Please design the seal that closes round a sampling needle while it pushes liquid into an injection port, at about 2 bar.

Datum: the flat floor of the port's 6.8 mm bore, which has a 0.8 mm passage in its centre. From above, a hollow nut presses on the seal. Its end is 6.4 mm across with a 2 mm bore, and it can advance to 4 mm above the floor.

The needle is 0.7 mm in diameter, narrowing to 0.6 mm over its last 1 mm. It has a blunt end, stops 0.5 mm above the floor, and may arrive slightly off centre. It goes in and out at every injection, wet with water, methanol, ethanol or acetonitrile. The sample touches the seal. We build 200 ports a year.

PTFE suits a seal that a bare needle rubs through at each injection: it is slippery, yields round the needle and bears all four solvents. It is turned from rod.

The disc is 6.75 mm across, an easy fit in the bore, and 5 mm high, so the nut has 1 mm left to tighten. Squeezed between nut and floor, it seals below and closes inwards on the needle.

The bore is 0.65 mm. The needle's 0.6 mm end enters freely, and the full 0.7 mm then spreads the PTFE by 0.05 mm. A 60 degree cone, 2.4 mm across at the top, leads the needle in. It is wider than the nut's 2 mm bore, so the needle meets no ledge. The cone takes 1.5 mm of the height, and the full needle diameter is gripped over the next 2 mm.

The model, in FreeCAD:

```python
"""Port seal."""

import math

import FreeCAD as App
import Part
from FreeCAD import Vector

NEEDLE_D = 0.7
SEAL_H = 5
SEAL_MOUTH = 2.4

PORT_BORE = 6.8

seal = Part.makeCylinder((PORT_BORE - 0.05) / 2, SEAL_H)
hole = Part.makeCylinder((NEEDLE_D - 0.05) / 2, SEAL_H + 2, Vector(0, 0, -1))
sink_h = SEAL_MOUTH / 2 / math.tan(math.radians(60 / 2))
sink = Part.makeCone(0, SEAL_MOUTH / 2, sink_h, Vector(0, 0, SEAL_H - sink_h))
seal = seal.cut(hole).cut(sink)

result = seal
Part.show(result)
```
